A robot's hinged lid needs its left flank closed, from the roof down to a rim that meets the body; 30 are made a year. With x forward, y out from the middle and z up (mm), the roof's edge runs at y 471, z 700 from x 223.5 back to x 123. From there the lid's 2 mm aluminium top slopes down to a corner at x -668, y 520, z 597. At that corner begins the top's own rear rim, which also hangs to z 580; the flank's rim must meet its end. The rim must hang at y 520 and end at z 580, 2 mm above the body. A 20 mm wide sealing ledge joins it inside, with its underside at z 582. Two latch hooks pull down on it at x 57 and -430, each on two 3 mm rivets at z 589.5, 10.9 and 8.2 mm apart. It lives outdoors in salt air.

The flank meets the lid's top along two edges that run in different directions. One blank can't be folded along both and still close, so this piece is cut separately and welded in. That settles the material: 2 mm 5052, the same as the sheet it joins, so both melt evenly and take the same paint.

It needs one bend only. The sloping face leans in 49 mm over 103 mm of height, so the rim turns down from it by about 25 degrees. A 17 mm rim is tall enough for the ledge inside and the hooks outside, and the bend stiffens the long edge between the two latches.

The edges towards the top, and the rim's rear end where it meets the top's rear rim, are cut back to leave an open corner for the weld, which is dressed before coating. The rivet holes are 3.1 mm and come off the laser with the outline, so the hooks need no marking out.

The model, in build123d:

```python
"""Left lid cheek."""

import math
from build123d import *

SKIN = 2  # aluminium covers
BODY_Y = 520
TAIL_X, TAIL_Y, TAIL_CORNER_X = -700, 400, -668
WALL_TOP = 578
SEAM = 2
SEAM_Z = WALL_TOP + SEAM
LIP = 17
EAVE_Z = SEAM_Z + LIP
ROOF_Z = 700
ROOF_Y = 471
ROOF_REAR = 123
HINGE_X = 225
LID_GAP = 3
LID_FALL = (ROOF_Z - EAVE_Z) / (ROOF_REAR - TAIL_CORNER_X)
TAIL_EAVE = ROOF_Z - LID_FALL * (ROOF_REAR - TAIL_X)
LONG_LATCH, SHORT_LATCH = 60, 45
LATCHES = ((320, LONG_LATCH), (57, LONG_LATCH), (-430, SHORT_LATCH))  # x and length
X, Y, Z = Vector(1, 0, 0), Vector(0, 1, 0), Vector(0, 0, 1)
CUT = Mode.SUBTRACT
DOWN = (Align.CENTER, Align.CENTER, Align.MAX)


def facing(point, way, x_dir=None):
    """A place at point whose z points that way."""
    way = Vector(way).normalized()
    return Location(Plane(point, x_dir=x_dir or (Y if abs(way.X) > 0.99 else X - way * way.X), z_dir=way))


def latch_place(s, x):
    """Where the bail bears on its hook; the place's x points up."""
    return facing((x, s * BODY_Y, SEAM_Z + 2), s * Y, Z)


def catch_rivets(size):
    return [Pos(7.5, k * size / 11, 1) for k in (-1, 1)]


def pierce(d, places, depth=12):
    """Holes down the z of each place."""
    with Locations(*[p * Pos(0, 0, 1) for p in places]):
        Cylinder(d / 2, depth + 1, align=DOWN, mode=CUT)


def folded(t, out, facets, radius=None, beside=()):
    """Bent sheet, t thick. facets: (parent's index, corners) of its face toward out, the first with no parent; each is bent
    from its parent along their common edge. Facets that only meet, or meet one of beside, get an open corner to weld."""
    radius = radius or t
    rings, normals = [], []
    edges = lambda ring: list(zip(ring, ring[1:] + ring[:1]))
    shares = lambda ring, a, b: any((p - a).length + (q - b).length < 1e-6 for p, q in edges(ring))
    for parent, corners in [*facets, *[(-1, c) for c in beside]]:
        ring = [Vector(c) for c in corners]
        normal = sum((a.cross(b) for a, b in edges(ring)), Vector()).normalized()
        if normal.dot(Vector(out)) < 0 if parent is None else any(shares(r, a, b) for r in rings for a, b in edges(ring)):
            ring, normal = ring[::-1], -normal
        rings.append(ring)
        normals.append(normal)
    lines, bends = [], []
    for i, ring in enumerate(rings[:len(facets)]):
        inset = []
        for k, (a, b) in enumerate(edges(ring)):
            way, back = (b - a).normalized(), 0
            for j, other in enumerate(rings):
                if shares(other, b, a):
                    angle = normals[i].get_angle(normals[j])
                    convex = normals[i].cross(normals[j]).dot(way) > 0
                    bent = j < len(facets) and (facets[j][0] == i or facets[i][0] == j)
                    back = (radius * bent + t * convex) * math.tan(math.radians(angle / 2)) + 0.02 * (not bent)
                    if bent and i < j:
                        bends.append((i, k, j, next(m for m, p in enumerate(other) if (p - b).length < 1e-6), way, angle, convex))
            inset.append((a + normals[i].cross(way) * back, way))
        corners = [p + u * ((q - p).cross(v).dot(normals[i]) / u.cross(v).dot(normals[i])) for (p, u), (q, v) in zip(inset[-1:] + inset[:-1], inset)]
        lines.append([[a, b] for a, b in edges(corners)])
    solids, bent_edges = [], {e for i, k, j, m, *_ in bends for e in ((i, k), (j, m))}
    for i, k, j, m, way, angle, convex in bends:  # a bend runs where both facets have metal; their corners are relieved
        start, end = max(lines[i][k][0].dot(way), lines[j][m][1].dot(way)), min(lines[i][k][1].dot(way), lines[j][m][0].dot(way))
        meets = lambda turn: any((f, (e + d) % len(lines[f])) in bent_edges for f, e, d in ((i, k, turn), (j, m, -turn)))
        start, end = start + 0.6 * t * meets(-1), end - 0.6 * t * meets(1)
        for f, e, ends in ((i, k, (start, end)), (j, m, (end, start))):
            for n, s in enumerate(ends):
                shift, near = s - lines[f][e][n].dot(way), (e + 2 * n - 1) % len(lines[f])
                lines[f][e][n] += way * shift
                if abs(shift) > 1e-6 and (f, near) not in bent_edges:
                    edge = lines[f][near]
                    edge[1 - n] = lines[f][e][n] if abs(shift) < t / 2 else edge[1 - n] + (edge[n] - edge[1 - n]).normalized() * min(1.5 * abs(shift), 2.5 * t)
        a, b = lines[i][k]
        section = Face(Wire.make_polygon([a, b, b - normals[i] * t, a - normals[i] * t]))
        solids.append(Solid.revolve(section, angle, Axis(a - normals[i] * (radius + t) if convex else a + normals[i] * radius, way if convex else -way)))
    for line, normal in zip(lines, normals):
        points = [p for pair in line for p in pair]
        solids.append(Solid.extrude(Face(Wire.make_polygon([p for p, q in edges(points) if (p - q).length > 1e-5])), -normal * t))
    return solids[0].fuse(*solids[1:], tol=1e-5).clean() if len(solids) > 1 else solids[0]


def lip(a, b, bottom=None):
    """The upright rim under the edge from a to b."""
    return [a, b, *[(p[0], p[1], bottom or p[2] - LIP) for p in (b, a)]]


def lid_facets():
    """The lid's top with its rear rims, and the facet and rim of each cheek."""
    front = HINGE_X - LID_GAP / 2
    roof, ridge, eave, corner, tail = [[(x, s * y, z) for s in (-1, 1)] for x, y, z in (
        (front, ROOF_Y, ROOF_Z), (ROOF_REAR, ROOF_Y, ROOF_Z), (front, BODY_Y, EAVE_Z), (TAIL_CORNER_X, BODY_Y, EAVE_Z), (TAIL_X, TAIL_Y, TAIL_EAVE))]
    top = [(None, [ridge[0], corner[0], tail[0], tail[1], corner[1], ridge[1]]), (0, [roof[0], ridge[0], ridge[1], roof[1]]),
           (0, lip(*tail, SEAM_Z)), *[(0, lip(corner[k], tail[k], SEAM_Z)) for k in (0, 1)]]
    return top, [[(None, [roof[k], ridge[k], corner[k], eave[k]]), (0, lip(eave[k], corner[k]))] for k in (0, 1)]


s = 1

top, cheeks = lid_facets()
with BuildPart() as cheek:
    add(folded(SKIN, s * Y, cheeks[s > 0], beside=[c for _, c in top]))
    pierce(3.1, [latch_place(s, x) * p for x, size in LATCHES[1:] for p in catch_rivets(size)], 4)

result = cheek.part
```
